- Closes the outer end of a drone's right wing and carries the outer hinge of its aileron.
- The wing ends in two bonded skins, 0.9 mm thick. The section there has a 165 mm chord and is 23 mm thick.
- The aileron ends 14 mm inboard of the skins' end. Its hinge axis lies 53.4 mm ahead of the trailing edge and 2.2 mm above the chord plane, and slants 2.3° aft going outboard.
- A 3 mm steel pin stands 8 mm out of the aileron's end and turns in the tip. The aileron swings 20° each way and must not rub.
- Hinge load: up to 10 N.
- The tip is the first thing to touch a van door; it also meets sun and rain.
- 150 a year.

One piece has to be a smooth fairing, a plug for the skins and a bearing. Printed PA12 does all three without a mould, and nylon runs well on a steel pin. The outside is filled and painted.

Outside, the chord shrinks from 165 to 48 mm within 48 mm, and the thickness falls with it, so the leading edge curves back without a corner. The rear corner is then rounded to a radius of 20 mm, seen from above. Left square, the trailing edge would meet the tip's end at a right angle, only 0.7 mm thick, where a van door could break it.

Inboard, a tongue reaches 13 mm between the skins. It lies 1.38 mm inside the wing's surface: 0.9 for the skin and 0.48 for glue. It stops 0.8 mm from the aileron's end, which keeps the surface free.

The tip is hollow and open inboard, so loose powder comes out. The hollow ends 58 mm ahead of the trailing edge, which leaves solid nylon round the hinge at 53.4. That bore is drilled to 3.1 mm after printing, because a printed hole would be too rough for a hinge.

The part in CadQuery (millimetres):

```python
"""Wing tip right.

x runs along the span from the aircraft's middle toward the left wing, so the right wing's skins end at x = -1552; y runs aft from the trailing edge, z up from the chord plane.
"""

import math
import cadquery as cq

SKIN = 0.9
BOND = 0.18  # glue line; skins are bonded in their moulds, with an elastic glue
WING_BOND = 0.3  # under the wing's skins, whose inside is less even
ROOT_X = 142
TIP_X = 1552
ROOT_CHORD = 344
TIP_CHORD = 165
TAPER = (ROOT_CHORD - TIP_CHORD) / (TIP_X - ROOT_X)  # the chord's loss a mm
UPPER, LOWER = (0.15, -0.075), (0.068, 0.06)  # each side: slope of the rear flank, fullness of the nose
EDGE, FLANK = 0.6, 0.62  # half thickness of a trailing edge; share of the chord behind which the flanks are flat
RIB_TAIL = 25
TIP_ROWS = [(0, 165, 1), (14, 161, 0.97), (27, 151, 0.9), (38, 129, 0.8), (45, 92, 0.7), (48, 48, 0.6)]  # past the skin: x, chord, thickness
TIP_ROOM, TIP_ROOM_TAIL = [(-16, 158, 0.6), (1, 155, 0.6), (4, 156, 0.72), (27, 143, 0.66), (38, 118, 0.55)], 58
TIP_CORNER = 20  # radius of the rear corner, seen from above
AILERON_START, AILERON_END = 906, 1538
AILERON_SHARE = 0.32  # hinge's share of the chord
AILERON_COVE = 0.6  # nose radii from hinge to panel
FLAP_GAP = 0.8
HINGE_PIN = (3, 16)
HINGE_BORE = 3.1
HINGE_DEPTH = HINGE_PIN[1] / 2 + 1


def chord(x):
    return ROOT_CHORD - TAPER * (x - ROOT_X)


def foil_point(c, t, side, wall=0.0):
    """(y, z) on the upper (1) or lower (-1) side of a section of chord c; t runs from the nose to the trailing edge."""
    slope, nose = UPPER if side > 0 else LOWER

    def outside(t):
        u = min(t * t / FLANK, 1)
        rise = math.copysign(math.sqrt(u), t) * (3 - u) / 2
        return cq.Vector(c * (t * t - 1), (slope * (1 - t * t) * c + EDGE) * rise + nose * c * t * (1 - u) ** 4)
    way = (outside(t + 1e-4) - outside(t - 1e-4)).normalized()
    point = outside(t) + cq.Vector(way.y, -way.x) * wall
    return point.x, side * point.y


def foil_wire(c, place, wall=0.0, tail=0.0):
    """The outline of a section, cut off at tail ahead of the trailing edge; place turns (y, z) into a point."""
    end, edges = math.sqrt(1 - tail / c), []
    for side in (1, -1):
        points = [place(*foil_point(c, end * (k / 20) ** 1.2, side, wall)) for k in range(21)]
        edges.append(cq.Edge.makeSpline(points, parameters=[(k / 20) ** 1.2 for k in range(21)]))
    return cq.Wire.assembleEdges([edges[0], cq.Edge.makeLine(edges[0].endPoint(), edges[1].endPoint()), edges[1]])


def foil_body(x0, x1, wall=0.0, tail=0.0):
    if wall > 0:
        tail = max(tail, (2 * (wall - EDGE) + 0.3) / (UPPER[0] + LOWER[0]))
    return cq.Solid.makeLoft([foil_wire(chord(x), lambda y, z: cq.Vector(x, y, z), wall, tail) for x in (x0, x1)], True)


def hinge_point(x):
    back = AILERON_SHARE * chord(x)
    return cq.Vector(x, -back, (UPPER[0] - LOWER[0]) / 2 * back)


def hinge():
    """A control surface's own place: x along the hinge from its inner end, y toward its trailing edge."""
    start, end = hinge_point(AILERON_START), hinge_point(AILERON_END)
    return cq.Plane(origin=start, xDir=end - start, normal=(end - start).cross(cq.Vector(AILERON_START, 0, 0) - start))


def flap_length():
    return (hinge_point(AILERON_END) - hinge_point(AILERON_START)).Length


def flap_size(x):
    """Radius of the nose, x along the hinge."""
    back = AILERON_SHARE * chord(AILERON_START + x)
    slope = (UPPER[0] + LOWER[0]) / 2
    return (slope * back + EDGE) / math.hypot(1, slope)


def flap_notch():
    """The room that a control surface takes out of its panel."""
    place = hinge()
    ends = (-FLAP_GAP, flap_length() + FLAP_GAP)
    outline = [(x, -AILERON_COVE * flap_size(x), 0) for x in ends] + [(x, 100, 0) for x in ends[::-1]]
    return [(p.x, p.y) for p in map(place.toWorldCoords, outline)]


def upright(outline, radius=0.0):
    """An opening through both skins."""
    opening = cq.Workplane("XY").polyline(outline).close().extrude(40, both=True)
    return opening.edges("|Z").fillet(radius) if radius else opening


def hinge_bore(x0, x1):
    place = hinge()
    return cq.Solid.makeCylinder(HINGE_BORE / 2, x1 - x0, place.toWorldCoords((x0, 0, 0)), place.xDir)


def make_wing_tip_left():  # a printed cap closes the formed skins
    def sections(rows, tail=0, lift=0):
        return [foil_wire(c, lambda y, z: cq.Vector(TIP_X + BOND + x, y, z * thick + lift), 0, tail) for x, c, thick in rows]
    end = TIP_X + TIP_ROWS[-1][0]
    return (
        cq.Workplane(obj=cq.Solid.makeLoft(sections(TIP_ROWS)))
        .intersect(upright([(ROOT_X, -ROOT_CHORD), (end, -ROOT_CHORD), (end, 0.1), (ROOT_X, 0.1)], TIP_CORNER))  # rounds the rear corner, which meets van doors
        .union(foil_body(AILERON_END + FLAP_GAP, TIP_X + 1, SKIN + WING_BOND + BOND, RIB_TAIL))
        .cut(upright(flap_notch()))
        .cut(hinge_bore(flap_length(), flap_length() + HINGE_DEPTH))
        .cut(cq.Solid.makeLoft(sections(TIP_ROOM, TIP_ROOM_TAIL, 0.7), True))
    )


result = make_wing_tip_left().mirror("YZ")
```
